On the slow side of a robot's wrist joint, this part passes 56 N m at peak, and about 15 N m of bending at rest, from the gear's hub to the next link. With z = 0 at the front face of the output bearing (Ø40 bore), the hub ends at z = −3.2 mm under a 0.2 mm diamond-coated friction shim and has six M4 threads on a 24 mm circle. The bearing's inner ring must be clamped between the two. A lip seal for a Ø50 shaft runs at z = 1–5. A fixed ring with a Ø64 opening reaches z = 6.5, and the housing's front is at z = 8. The next link's V flange meets this part at z = 16.5: Ø71 rim, 2 mm land, 20° flank, Ø63 neck, Ø44 bore and a slot for a Ø4 dowel 27 mm off centre. A split clamp, Ø89 and 10 mm wide, wedges the two V flanges together. Wires pass through a rubber sleeve of Ø15. Oil mist; 120 a year.

Everything but the holes is round about one axis, so the part is turned from 7075-T6, which bears the clamp's pressure on the narrow V flank.

A Ø39.96 pilot enters the bearing by 3 mm, and the shoulder above it presses on the inner ring. The Ø50 journal behind the flange carries the seal. Left bare it is too soft for that: 7075-T6 has about 150 HB, and a lip seal wants some 45 HRC (420 HB), so the lip would wear a groove and leak. So the journal is turned to Ø49.96, hard-anodised 0.04 mm thick, which brings it to Ø50, and then polished to Ra 0.4. On this alloy the layer has about 400 HV (41 HRC), which is enough here: at the joint's top speed of half a turn a second, the lip slides at only 0.08 m/s. All other faces and holes are masked: the layer adds 0.04 mm to a diameter, which is all the play that the two pilots have. The Ø63 neck turns in the Ø64 opening with 0.5 mm all round.

Six M4×14 screws sit at the bottom of a Ø37 pocket, with 8 mm of metal under their heads and 5.8 mm of thread beyond the shim. At 4 kN each and friction of 0.15, plain faces would carry 6 × 4 × 0.15 × 12 = 43 N m, too little for 56. The shim, at about 0.5, raises that to 144 N m.

At the front, a Ø43.96 pilot 3 mm long centres the next link, and a Ø4 hole holds the dowel that clocks it. The middle bore is Ø15 for the wires' sleeve.

CAD program (build123d, mm):

```python
"""Wrist output flange. z = 0 lies 43 mm behind the output bearing's front face."""

import math
from types import SimpleNamespace as Sizes
from build123d import *

WRIST_STEP = 116  # from each wrist axis to the next
EDGE = 0.4  # lead-in on every turned edge
SLIP = 0.04  # off a pilot's diameter
CLEARANCE = {2.5: 2.9, 3: 3.4, 4: 4.5, 5: 5.5, 6: 6.6, 8: 9}
DRILL_POINT = 140


def screws(size, length, count, circle, start=0):
    return Sizes(size=size, length=length, count=count, circle=circle, start=start)


def ring(bore, outside, width):
    return Sizes(bore=bore, outside=outside, width=width)


LARGE = Sizes(
    name="Large", radius=60, wall=5, front=70, branch=66, front_edge=0.6,
    seam=-35, slant=20, lap=8, cap_face=-73, cap_lean=9, cap_wall=2.5, cap_screw_angles=(50, 130, 230, 310),
    cap_waist=(0.3, 2, 3, 2.6, 1.5), cap_bead=0, cap_edge=3,  # the waist: how far the cap's flank is set in, from rim to face
    mouth=112, retainer_top=70, retainer_screws=screws(4, 12, 8, 101, 22.5),
    branch_room=60, gear_wall=50,
    main_top=63, main=ring(60, 90, 13), seal=ring(70, 80, 5), flange_pilot=4, flange_screws=screws(5, 20, 8, 49, 22.5), flange_grip=11, flange_pocket=60,
    hub_collar=68, hub_collar_width=3.5, boss=ring(25, 42, 4), cup=ring(62, 63, 31), cup_screws=screws(5, 16, 8, 33), block=3,
    spline=ring(64.2, 85, 10), spline_screws=screws(4, 16, 16, 75, 11.25), cam_web=4, cam_pilot=4, cam_screws=screws(3, 10, 4, 31, 45),
    can=88, can_pilot=64, can_lip=3, can_screws=screws(3, 45, 4, 82, 22.5), stator=ring(48, 76, 20), coil=4, poles=16, slots=18, rotor_bore=38,
    front_bearing=ring(40, 52, 7), rear_bearing=ring(35, 44, 5), spring_waves=4, shaft_bore=22, shaft_tail=34, shaft_flats=32,
    tube=ring(18, 20, 0), tube_bearing=ring(20, 27, 4), tube_seal=ring(20, 26, 4),
    brake=ring(38, 68, 14), brake_disc=51, brake_screws=screws(3, 16, 3, 59, 0),
    post_screws=screws(3, 6, 4, 82, 45), motor_ring=52, output_ring=36,
    board=102, board_flat=45, board_notch=(-32, 17, 10), lead=2.4, lead_circle=72,
    ratio=120, rated=140, peak=215)
WRIST = Sizes(
    name="Wrist", radius=45, wall=4.5, front=51, branch=51, front_edge=1,
    seam=-38, slant=15, lap=7, cap_face=-70, cap_lean=6, cap_wall=2, cap_screw_angles=(65, 155, 245, 335),
    cap_waist=(0.3, 1.2, 1.6, 1.6, 1.6), cap_bead=6, cap_edge=4,
    mouth=82, retainer_top=49.5, retainer_screws=screws(3, 10, 12, 73, 15),
    branch_room=45, gear_wall=37,
    main_top=43, main=ring(40, 65, 10), seal=ring(50, 58, 4), flange_pilot=3, flange_screws=screws(4, 14, 6, 24, 30), flange_grip=8, flange_pocket=37,
    hub_collar=47, hub_collar_width=3, boss=ring(17, 31, 3), cup=ring(42.2, 43, 25), cup_screws=screws(4, 12, 6, 24), block=2.5,
    spline=ring(44.2, 60, 8), spline_screws=screws(3, 14, 12, 54, 15), cam_web=3, cam_pilot=3.5, cam_screws=screws(2.5, 8, 4, 20.5, 45),
    can=62, can_pilot=44, can_lip=2, can_screws=screws(3, 35, 4, 56, 30), stator=ring(30, 50, 14), coil=3, poles=10, slots=12, rotor_bore=26,
    front_bearing=ring(25, 37, 7), rear_bearing=ring(25, 32, 4), spring_waves=3, shaft_bore=16, shaft_tail=24.5, shaft_flats=23.5,
    tube=ring(13, 15, 0), tube_bearing=ring(15, 21, 4), tube_seal=ring(15, 20, 3),
    brake=ring(28, 48, 12), brake_disc=35, brake_screws=screws(2.5, 12, 3, 41, 0),
    post_screws=screws(3, 6, 4, 56, 45), motor_ring=46, output_ring=30,
    board=78, board_flat=34.5, board_notch=(-25, 10, 8), lead=1.5, lead_circle=46.5,
    ratio=100, rated=28, peak=56)
WEB = 6.5  # carries the circular spline in front and the motor behind
LIP = 1.5  # the cable tube's shoulder, and the rear plate's spigot
SPRING_LIP = 1.2
SPRING_ROOM = 1.3
SHIM = 0.2  # diamond-coated, on both sides of the hub; the flange's is picked to nip the bearing's inner ring
PINCH = 0.15  # the bearing's outer ring stands so far above the face that the retainer is screwed to
GROMMET = 1.5
ENCODER_RING = 4
ENCODER_GAP = 0.7
RING_GAP = 0.8
RING_LIP = 0.7
READ_HEAD = (10, 5, 1.8)
GASKET_ROOM = 1.1
for j in (LARGE, WRIST):  # the stack, from the output bearing back to the board
    j.main_seat = j.main_top - j.main.width
    j.hub_top = j.main_top - j.flange_pilot
    j.hub_face = j.hub_top - SHIM
    j.mouth_floor = j.main_top - PINCH
    j.hub_back = j.main_seat - j.hub_collar_width
    j.boss_top = j.main_seat - 1
    j.cup_floor = j.boss_top - j.boss.width
    j.cup_rim = j.boss_top - j.cup.width
    j.spline_seat = j.cup_rim - 1
    j.spline_top = j.spline_seat + j.spline.width
    j.can_top = j.spline_seat - WEB
    j.can_groove = j.can_top + WEB / 2
    j.shaft_top = j.cup_rim + j.cam_pilot
    j.front_bearing_seat = j.spline_seat - j.can_lip - j.front_bearing.width
    j.stack_top = j.front_bearing_seat - 0.5 - j.coil
    j.stack_back = j.stack_top - j.stator.width
    j.can_back = j.stack_back - j.coil - 2
    j.rear_bearing_seat = j.can_back + LIP - j.rear_bearing.width
    j.spring_seat = j.rear_bearing_seat - SPRING_ROOM
    j.plate_back = j.spring_seat - SPRING_LIP
    j.plate = round(j.can_back - j.plate_back, 1)
    j.brake_back = j.plate_back - j.brake.width
    j.motor_track = j.brake_back - ENCODER_GAP - ENCODER_RING
    j.shaft_back = j.motor_track + RING_LIP
    j.tube_seal_top = j.shaft_back + j.tube_bearing.width + 0.5 + j.tube_seal.width
    j.tube_back = j.motor_track - RING_GAP - ENCODER_RING
    j.board_seat = j.tube_back - ENCODER_GAP - READ_HEAD[2]
    j.post = round(j.plate_back - j.board_seat)
    j.board_hole = j.tube.bore + 2 * GROMMET
    j.rim = j.seam - j.lap + GASKET_ROOM
    j.retainer_grip = j.retainer_top - j.main_top - j.retainer_screws.size - 0.2
LARGE.sockets = {"branch power": ("Large power socket", 17.5, 0, -90), "branch control": ("Control socket", 27, 15, -90),
                 "shaft power": ("Large power socket", 9, 41, 180), "wrist feed": ("Wrist power socket", -5.5, 41, 180), "shaft control": ("Control socket", -18, 31, 180),
                 "motor": ("Large motor socket", -38, -17, 0), "brake": ("Brake socket", -23, 17, 90), "thermistor": ("Thermistor socket", -25, 2, 0)}
WRIST.sockets = {"branch power": ("Wrist power socket", 10.5, -9, -90), "branch control": ("Control socket", 19, 3.5, -90),
                 "shaft power": ("Wrist power socket", 8, 33, 180), "shaft control": ("Control socket", -4, 21, 180), "tool": ("Tool lead socket", -5.5, 33, 180),
                 "motor": ("Wrist motor socket", -29, -13, 0), "brake": ("Brake socket", -17.5, 11.5, 90), "thermistor": ("Thermistor socket", -17.5, -10, 0)}
LARGE.ties, LARGE.tie_span = {"branch": (42, 1.5, -90), "shaft": (2, 15, 180)}, 11
WRIST.ties, WRIST.tie_span = {"branch": (31.5, -7, -90), "shaft": (5, 11.5, 180)}, 7.5
LARGE.v = Sizes(neck=90, rim=100, land=3, length=9, pilot=70, pin=5, pin_at=40, clamp=120, width=13, screw=screws(5, 16, 2, 111), grip=7, notch=9)
WRIST.v = Sizes(neck=63, rim=71, land=2, length=5.5, pilot=44, pin=4, pin_at=27, clamp=89, width=10, screw=screws(4, 16, 2, 80), grip=8, notch=8)
V_ANGLE = 20
V_PILOT_LENGTH = 3
V_PIN_LENGTH = 10
LARGE.face, WRIST.face = LARGE.front + LARGE.v.length, WRIST_STEP - WRIST.branch - WRIST.v.length
LARGE.flange_back, WRIST.flange_back = LARGE.front + 0.5, 49


def tan(degrees):
    return math.tan(math.radians(degrees))


def half_section(*corners, edge=EDGE):
    """A turned piece's half section from (radius, z) corners. Square outside corners are broken by edge, or by a corner's third number."""
    points = [Vector(c[0], c[1]) for c in corners]
    way = sum(a.cross(b).Z for a, b in zip(points, points[1:] + points[:1]))
    outline = []
    for corner, before, here, after in zip(corners, points[-1:] + points, points, points[1:] + points[:1]):
        come, go = here - before, after - here
        size = min(corner[2] if len(corner) > 2 else edge, 0.4 * come.length, 0.4 * go.length)
        if size and here.X and come.cross(go).Z * way > 0 and come.get_angle(go) > 60:
            outline += [here - come.normalized() * size, here + go.normalized() * size]
        else:
            outline.append(here)
    with BuildSketch(Plane.XZ) as section:
        Polygon(*(outline if way > 0 else outline[::-1]), align=None)
    return section.sketch


def v_flange(v, face, way):
    """Corners of a V flange from its face back to its neck; way is the side that the face looks to."""
    root = v.land + (v.rim - v.neck) / 2 * tan(V_ANGLE)
    return [(v.rim / 2, face), (v.rim / 2, face - way * v.land, 0), (v.neck / 2, face - way * root)]


def cut_hole(*steps, point=True):
    """A blind hole along -z at each current place, from (diameter, depth) steps."""
    corners, top = [(0, 0)], 0
    for diameter, depth in steps:
        corners += [(diameter / 2, -top), (diameter / 2, -depth)]
        top = depth
    corners.append((0, -top - point * steps[-1][0] / 2 / tan(DRILL_POINT / 2)))
    add(Solid.revolve(half_section(*corners, edge=0).face(), 360, Axis.Z), mode=Mode.SUBTRACT)


def angles(pattern):
    return [pattern.start + 360 * k / pattern.count for k in range(pattern.count)]


def on_circle(pattern, z, way=1):
    """The places of a bolt circle on the face at z, which looks to way."""
    return [Rot(0, 0, a) * Pos(pattern.circle / 2, 0, z) * Rot(0 if way > 0 else 180, 0, 0) for a in angles(pattern)]


def flange_shank(j, pocket, bore, mouth=EDGE):
    """Corners of an output flange from its pocket, through its bore and round the bearing pilot, to the end of the seal's journal."""
    floor, pilot = j.hub_top + j.flange_grip, (j.main.bore - SLIP) / 2
    return [(pocket / 2, floor), (bore / 2, floor, mouth), (bore / 2, j.hub_top, mouth), (pilot, j.hub_top), (pilot, j.main_top), (j.seal.bore / 2, j.main_top), (j.seal.bore / 2, j.flange_back)]


j = WRIST

v, pilot, end = j.v, (j.v.pilot - SLIP) / 2, j.face + V_PILOT_LENGTH
# The seal's journal is drawn at its finished size: hard-anodised 0.04 thick, then polished to Ra 0.4, with all else masked
with BuildPart() as part:
    revolve(half_section(*flange_shank(j, j.flange_pocket, j.tube.bore + 2), (v.neck / 2, j.flange_back), *v_flange(v, j.face, 1)[::-1], (pilot, j.face), (pilot, end), (j.flange_pocket / 2, end)), Axis.Z)
    with Locations(*on_circle(j.flange_screws, j.hub_top + j.flange_grip)):
        Hole(CLEARANCE[j.flange_screws.size] / 2)
    with Locations((v.pin_at, 0, j.face)):
        cut_hole((v.pin, V_PIN_LENGTH / 2 + 1))

result = part.part
```
